Chassis tray for a window cleaning robot, 100,000 a year, in damp air. Datum: glass z=0, body centre x=y=0, mm. Items marked * repeat half-turned about z.

- *Wheel axis (−75,0): bearing 16×5 at z 21.2; seal on an 82 circle, z 18–20; air enters between radii 30.4 and 39.
- *Idler pin Ø5 at (−93.6,22.1), foot z 21.5.
- *Motor Ø27.7×47 from x −76.1, axis y 40.8, z 37, with a 1 mm plate on its front face that stands on the floor; thrust bearing 6×3 from x −106.4, 39 N at peak.
- *Gear lid fixings (−98.4,−16.3), (−55.6,20.8), (−89.5,52.4), z 29.
- *Duct cover fixings (−13,40.2), (−42.6,4), (−91,−31), (−26,−38), z 29; gasket on the floor.
- *Shell fixings (−123,22.4), (−93.8,−51.7), (−17,54), z 42.
- Boards: (106,22), (114,−11), z 48.5; (−59.5,−53.7), (7.4,−53.7), z 29.5.
- Band and shell slip over a stadium of radius 63.4 about the line between the wheel axes, from z 30.
- Receiver window Ø8 at (−2,−53).
- Battery underside z 32, x 34 to 86, y to 53.
- Cord Ø4 at (129.5,0), pulling 250 N outward.

Almost every neighbour is located from this tray, so I make it one ABS injection moulding. Separate brackets would add their errors to the gear centres.

The floor is 2 mm thick, from z 20 to 22. Each bearing seat is 0.4 mm wide of the bearing and carries eight small ribs that crush to fit, which takes up moulding scatter. Low rims centre the gear lids and hold the grease. Another rib locates the duct cover inside its gasket.

Three cradles carry each motor. The thrust bearing sits between shoulders in a pillar, and two ribs run from it to the motor's front stops, so the thrust does not bend the pillar alone.

The shell's posts are hollow from below, which keeps their walls thin and hides the screw heads. The cord runs down a tube that a 3 mm web ties to the end wall, against the outward pull. That eye needs a pull test.

The part in CadQuery (millimetres):

```python
"""Base."""

import math
import cadquery as cq

WALL, THIN, DRAFT = 2.0, 1.5, 1.0
BOSS_D, PILOT_D, SCREW_HOLE_D, PILOT_DEPTH = 5.8, 2.3, 3.3, 8.5  # for ST2.9 tapping screws


def polar(r, angle, centre=(0, 0)):
    return centre[0] + r * math.cos(math.radians(angle)), centre[1] + r * math.sin(math.radians(angle))


def both(places):
    """The places, and those that lie opposite them about the z axis."""
    return [*places, *((-x, -y) for x, y in places)]


WHEEL_X = 75.0
FRONT = (-WHEEL_X, 0)
SEAL_R = 41.0
SEAL_T = 2.0
BASE_Z = 20.0
BAND_Z = 30.0
SHELL_Z = 36.0
FLOOR_Z = BASE_Z + WALL
BASE_R = 64.6
BASE_DRAFT = 7
LIP_R = 63.2
BAND_R = 66.6
NOTCH_W, NOTCH_Z, NOTCH_X = 11.0, 26.0, 121.0
ROPE_EYE = (129.5, 0)
ROPE_HOLE_D = 6.0
ROPE_Z = 49.0
POSTS = both([polar(53, 155, FRONT), polar(55, 250, FRONT), (-17, 54)])  # screws between base and shell
POST_Z, POST_D, POST_BORE = 42.0, 10.0, 6.8
FLOOR_EYE = (-2.0, -53.0)
EYE_HOLE_D = 8.0
MODULE, GEAR_TEETH, PINION_TEETH = 0.8, 54, 18
WORM_MODULE = 1.0
WORM_TEETH = 30
WORM_PITCH_D = 7.0
WORM_L = 14.0
HELIX = math.degrees(math.asin(WORM_MODULE / WORM_PITCH_D))  # the worm's lead angle, and the slant of its wheel's teeth
WORM_LEAD = math.pi * WORM_MODULE / math.cos(math.radians(HELIX))
WORM_D = WORM_PITCH_D + 2 * WORM_MODULE
WORM_WHEEL_R = WORM_TEETH * WORM_LEAD / (2 * math.pi)
IDLER_ANGLE = 130
IDLER_PIN_D = 5.0
IDLER = polar(MODULE * (GEAR_TEETH + PINION_TEETH) / 2 + 0.1, IDLER_ANGLE, FRONT)  # with room for the nylon gear to swell
MOTOR_X, MOTOR_Y, MOTOR_Z = IDLER[0] + 17.5, IDLER[1] + WORM_WHEEL_R + WORM_PITCH_D / 2, 37.0
MOTOR_D = 27.7
MOTOR_L = 47.0
PLATE_T = 1.0
THRUST_D = 6.0
THRUST_W = 3.0
NOSE_L = 2.8
THRUST_X = IDLER[0] - WORM_L / 2 - NOSE_L
THRUST_RIB_Z, THRUST_RIB_R = MOTOR_Z - WORM_D / 2, 2.0  # two ribs brace that bearing's pillar, under the worm and its wheel
BEARING_D = 16.0
BEARING_W = 5.0
BEARING_LIP_D = 14.0
LOW_BEARING_Z = 21.2
COLLAR_Z = LOW_BEARING_Z + BEARING_W
PINION_Z = 26.0
ROOF_Z = 46.0
DOME_R = 25.3
WORM_CASE_R = 19.3
LID_EAR_Z = 31.0
HUMP_X = (MOTOR_X - 6.2, MOTOR_X + 24)
LID_SCREWS = [polar(DOME_R + 3.2, 215, FRONT), polar(DOME_R + 3.2, 47, FRONT), (-89.5, MOTOR_Y + 11.6)]
COVER_CORNERS = both([(-20.5, 46), (-20.5, 35.8), (-33, 22.8), (-49.3, 22.8), (-49.3, 0), (-69, 0), (-100, -31), (-85, -46)])
DECK_Z = 31.0
COVER_SCREWS = both([(-13, 40.2), (-42.6, 4), (-91, -31), (-26, -38)])
AIR_WINDOW_R, AIR_WINDOW_W, AIR_WINDOW_ANGLES, AIR_WINDOW_SPAN = 34.7, 8.6, (262, 316), 36
BOARD_Z = 48.5
SIDE_BOARD_Z = 29.5
BOARD_SCREWS = [(48.5, 17), (106, 22), (114, -11)]  # the first in the inner cover, the others in the base
SIDE_SCREWS = [(-59.5, -53.7), (7.4, -53.7)]
BATTERY_X = 34.0
BATTERY_L = 52.0
TAPE_T = 1.0


def twice(part):
    """The part, and its copy half a turn about the z axis."""
    return part.union(part.rotate((0, 0, 0), (0, 0, 1), 180))


def stadium(r):
    return cq.Sketch().slot(2 * WHEEL_X, 2 * r)


def rect(x0, x1, y0, y1, r=0.0):
    s = cq.Sketch().push([((x0 + x1) / 2, (y0 + y1) / 2)]).rect(abs(x1 - x0), abs(y1 - y0)).reset()
    return s.vertices().fillet(r).reset() if r else s


def prism(outline, z0, z1, draft=DRAFT):
    """A prism that has the outline at z0 and narrows toward z1."""
    solid = cq.Workplane("XY").placeSketch(outline).extrude(abs(z1 - z0), taper=draft)
    if z1 < z0:
        solid = solid.mirror("XY")
    return solid.translate((0, 0, z0))


def post(places, d, z0, z1, draft=DRAFT):
    """Round bosses or cored holes, d across at z0 and narrower toward z1."""
    high, way = abs(z1 - z0), cq.Vector(0, 0, math.copysign(1, z1 - z0))
    if draft:
        solid = cq.Solid.makeCone(d / 2, d / 2 - high * math.tan(math.radians(draft)), high, dir=way)
    else:
        solid = cq.Solid.makeCylinder(d / 2, high, dir=way)
    return cq.Workplane("XY", origin=(0, 0, z0)).pushPoints(places).eachpoint(lambda loc: solid.moved(loc), True).combine()


def hole(body, places, d, z0, z1, lead_in=0.0):
    """Straight holes or seats from z0 to z1, with a chamfer at z0."""
    body = body.cut(post(places, d, z0, z1, 0))
    if lead_in:
        body = body.cut(post(places, d + 2 * lead_in, z0, z0 + math.copysign(lead_in, z1 - z0), 45))
    return body


def screw_boss(body, places, root, top, depth=PILOT_DEPTH):
    """Bosses for ST2.9 screws, with their pilot holes."""
    return (
        body.union(post(places, BOSS_D + 2 * abs(top - root) * math.tan(math.radians(0.6)), root, top, 0.6))
        .cut(post(places, PILOT_D + 0.1, top, top - math.copysign(depth, top - root), 0.55))
        .cut(post(places, PILOT_D + 0.9, top, top - math.copysign(0.5, top - root), 45))
    )


def along_x(d, x0, x1):
    """A cylinder on the front motor's axis."""
    return cq.Workplane("YZ", origin=(x0, MOTOR_Y, MOTOR_Z)).circle(d / 2).extrude(x1 - x0)


def motor_slot(d, x0, x1, z):
    """The room that a cylinder on the front motor's axis takes on its way in from the height z."""
    return along_x(d, x0, x1).union(prism(rect(x0, x1, MOTOR_Y - d / 2, MOTOR_Y + d / 2), MOTOR_Z, z, 0))


def cover_outline(inset):
    return (
        cq.Sketch()
        .polygon([*COVER_CORNERS, COVER_CORNERS[0]])
        .parray(WHEEL_X, 0, 360, 2)
        .circle(DOME_R + 1.3, mode="s")
        .reset()
        .clean()
        .vertices()
        .fillet(4.5)
        .reset()
        .wires()
        .offset(-inset, mode="i")
        .reset()
    )


def end_notch(grow=0.0):
    return rect(-WHEEL_X - BAND_R - 5, grow - NOTCH_X, -NOTCH_W / 2 - grow, NOTCH_W / 2 + grow, 1.5 + grow)


def air_windows():
    """They lie between the gear lid and the wheel's seal."""
    half = AIR_WINDOW_W / 2
    inner, outer = AIR_WINDOW_R - half, AIR_WINDOW_R + half
    windows = cq.Workplane("XY", origin=(0, 0, BASE_Z))
    for start in AIR_WINDOW_ANGLES:
        middle, end = start + AIR_WINDOW_SPAN / 2, start + AIR_WINDOW_SPAN
        windows = (
            windows.moveTo(*polar(outer, start, FRONT))
            .threePointArc(polar(outer, middle, FRONT), polar(outer, end, FRONT))
            .threePointArc(polar(half, end + 90, polar(AIR_WINDOW_R, end, FRONT)), polar(inner, end, FRONT))
            .threePointArc(polar(inner, middle, FRONT), polar(inner, start, FRONT))
            .threePointArc(polar(half, start - 90, polar(AIR_WINDOW_R, start, FRONT)), polar(outer, start, FRONT))
            .close()
        )
    return windows.extrude(FLOOR_Z - BASE_Z)


def gear_well(inset, z0, z1, draft=DRAFT):
    return post([FRONT], 2 * (DOME_R - inset), z0, z1, draft).union(post([IDLER], 2 * (WORM_CASE_R - inset), z0, z1, draft))


def thrust_pillar(inset=0.0):
    return rect(THRUST_X - THRUST_W - THIN + inset, THRUST_X + THIN - inset, MOTOR_Y - THRUST_D / 2 - THIN + inset, MOTOR_Y + THRUST_D / 2 + THIN - inset, 1)


def bearing_seat(body, places, mouth, floor):
    """A wide seat with eight ribs that take up the moulding's scatter."""
    way = math.copysign(1, floor - mouth)
    body = body.cut(post(places, BEARING_D + 0.4, mouth, floor, 0.6))
    body = body.cut(post(places, BEARING_D + 1.2, mouth, mouth + 0.45 * way, 45))
    # A toolmaker leaves the ribs 0.15 proud; here they stand 0.04 proud, as crushed
    ribs = [polar(BEARING_D / 2 + 0.56, 45 * k, place) for place in places for k in range(8)]
    return body.union(post(ribs, 1.2, floor, mouth + 0.8 * way, 0))


def thrust_trough():
    """The room for grease under the worm."""
    return rect(THRUST_X - 1, MOTOR_X, MOTOR_Y - THRUST_D / 2, MOTOR_Y + THRUST_D / 2)


def thrust_ribs():
    """Two ribs that lead the worm's thrust from its bearing to the motor's front stops; they are rounded into the pillar and the floor."""
    top, reach = THRUST_RIB_Z + THRUST_RIB_R, THRUST_D / 2 + THIN
    relief = (
        cq.Workplane("XZ", origin=(0, MOTOR_Y, 0))
        .placeSketch(rect(THRUST_X + THIN - 0.3, MOTOR_X, THRUST_RIB_Z, ROOF_Z, THRUST_RIB_R))
        .extrude(THRUST_D, both=True)
    )
    feet = cq.selectors.BoxSelector(
        (THRUST_X - 1, MOTOR_Y - reach - 1, FLOOR_Z - 0.1),
        (MOTOR_X - 1, MOTOR_Y + reach + 1, FLOOR_Z + 0.1),
    )
    return (
        prism(rect(THRUST_X, MOTOR_X - PLATE_T - 2.4, MOTOR_Y - reach, MOTOR_Y + reach), FLOOR_Z, top, 0.6)
        .cut(prism(thrust_trough(), top, FLOOR_Z, 0.6))
        .cut(relief)
        .union(prism(rect(THRUST_X - WALL, MOTOR_X, MOTOR_Y - reach - WALL, MOTOR_Y + reach + WALL), FLOOR_Z, FLOOR_Z - 0.5, 0))
        .edges(feet)
        .fillet(THIN / 2)
    )


def drive_seats():
    """What stands on the base's floor for one wheel drive."""
    saddle = HUMP_X[1] - WALL / 2
    # the rim that centres the gear lid on the bearing and keeps the grease in, and the bosses for the bearing and the idler's pin
    p = (
        gear_well(WALL + 0.06, FLOOR_Z, FLOOR_Z + 2.5, 3)
        .cut(gear_well(WALL + 1.3, FLOOR_Z + 2.5, FLOOR_Z))
        .union(post([FRONT], BEARING_D + 2 * WALL, FLOOR_Z, COLLAR_Z))
        .union(post([IDLER], IDLER_PIN_D + 4, FLOOR_Z, PINION_Z - 0.2))
    )
    # the motor's cradles, the middle one of which closes the lid's arch from below, and its end stops
    for x, reach, high in ((MOTOR_X + 6, 12, 28), (saddle, MOTOR_D / 2 - 0.2, 30), (MOTOR_X + MOTOR_L - 7, 12, 28)):
        p = p.union(prism(rect(x - 0.8, x + 0.8, MOTOR_Y - reach, MOTOR_Y + reach), FLOOR_Z, high))
    p = p.cut(along_x(MOTOR_D, MOTOR_X, MOTOR_X + MOTOR_L))
    p = p.union(prism(rect(MOTOR_X + MOTOR_L + 0.2, MOTOR_X + MOTOR_L + 2.2, MOTOR_Y - 7, MOTOR_Y + 7), FLOOR_Z, 28, 0.6))
    for side in (-1, 1):
        p = p.union(prism(rect(MOTOR_X - PLATE_T - 3, MOTOR_X - PLATE_T, MOTOR_Y + 4 * side, MOTOR_Y + 6 * side), FLOOR_Z, 30, 0.6))
    p = p.cut(prism(thrust_trough(), THRUST_RIB_Z + THRUST_RIB_R, FLOOR_Z, 0.6)).union(thrust_ribs())
    # the pillar of the worm's bearing, with a shoulder on each side of it
    return (
        p.union(prism(thrust_pillar(), FLOOR_Z, MOTOR_Z + 2, 0.6))
        .cut(motor_slot(THRUST_D + 0.04, THRUST_X - THRUST_W - 0.03, THRUST_X + 0.03, ROOF_Z))
        .cut(motor_slot(THRUST_D - 1.3, THRUST_X - THRUST_W - WALL, THRUST_X + WALL, ROOF_Z))
    )


outside = (
    prism(stadium(BASE_R), BAND_Z, BASE_Z, BASE_DRAFT)
    .faces("<Z")
    .edges()
    .fillet(2.5)
    .union(prism(stadium(LIP_R), BAND_Z, SHELL_Z + 1))
    .union(post(both([FRONT]), 2 * SEAL_R, BASE_Z, BASE_Z - SEAL_T, 0))  # the spigots of the wheels' seals
    .cut(post(both([FRONT]), 2 * (SEAL_R - THIN), BASE_Z - SEAL_T, BASE_Z))
)
room = (
    prism(stadium(LIP_R - 1.6), SHELL_Z + 1, FLOOR_Z)
    .faces("<Z")
    .edges()
    .fillet(1)
    .cut(twice(prism(end_notch(WALL), BASE_Z, NOTCH_Z + WALL)))
)
# the gasket lies round it, and it locates the inner cover
rib = prism(cover_outline(WALL + 0.2), FLOOR_Z, FLOOR_Z + 4).cut(prism(cover_outline(WALL + 1.4), FLOOR_Z + 4, FLOOR_Z))

p = (
    outside.cut(room)
    .union(rib)
    .cut(twice(prism(end_notch(), BASE_Z, NOTCH_Z)))
    .cut(twice(air_windows()))
    .union(twice(drive_seats()))
    .cut(twice(prism(thrust_pillar(THIN + 0.1), BASE_Z, MOTOR_Z - THRUST_D / 2 - WALL, 0.6)))
)
p = screw_boss(p, both(LID_SCREWS), FLOOR_Z, LID_EAR_Z - WALL, 8)
p = hole(p, both([IDLER]), IDLER_PIN_D + 0.04, PINION_Z - 0.2, FLOOR_Z - 0.5, 0.4)
p = bearing_seat(p, both([FRONT]), COLLAR_Z, LOW_BEARING_Z)
p = hole(p, both([FRONT]), BEARING_LIP_D, BASE_Z, FLOOR_Z)
# the rope's tube, tied to the end wall by a web
p = (
    p.union(post([ROPE_EYE], ROPE_HOLE_D + 2 * WALL + 0.4, NOTCH_Z + WALL, ROPE_Z - WALL - 0.1, 0.6))
    .union(prism(rect(ROPE_EYE[0], WHEEL_X + LIP_R - 0.8, -1.5, 1.5), NOTCH_Z + WALL, SHELL_Z))
    .cut(post([ROPE_EYE], ROPE_HOLE_D + 0.45, NOTCH_Z, ROPE_Z, 0.6))
    .cut(post([ROPE_EYE], ROPE_HOLE_D + 2, NOTCH_Z, NOTCH_Z + 1, 45))
)
p = screw_boss(p, COVER_SCREWS, FLOOR_Z, DECK_Z - WALL, 8)
p = screw_boss(p, BOARD_SCREWS[1:], FLOOR_Z, BOARD_Z, 20)
p = screw_boss(p, SIDE_SCREWS, FLOOR_Z, SIDE_BOARD_Z)
p = p.union(post([(-34, -53.7)], 3, FLOOR_Z, SIDE_BOARD_Z))  # a rest under its headers
# hollow posts for the shell's screws, each with a cup for the shell's boss
p = p.union(post(POSTS, POST_D, FLOOR_Z, POST_Z + 1, 0.6)).cut(post(POSTS, POST_BORE, BASE_Z, POST_Z - WALL, 0.6))
p = hole(p, POSTS, BOSS_D + 0.3, POST_Z + 1, POST_Z, 0.4)
p = hole(p, POSTS, SCREW_HOLE_D, POST_Z, POST_Z - WALL)
p = hole(p, [FLOOR_EYE], EYE_HOLE_D, BASE_Z, FLOOR_Z)
for x in (BATTERY_X + 10, BATTERY_X + BATTERY_L - 10):  # the battery overhangs the cover on these
    p = p.union(prism(rect(x - 0.8, x + 0.8, 48.5, 53), FLOOR_Z, DECK_Z + TAPE_T + 0.4))

result = p
```
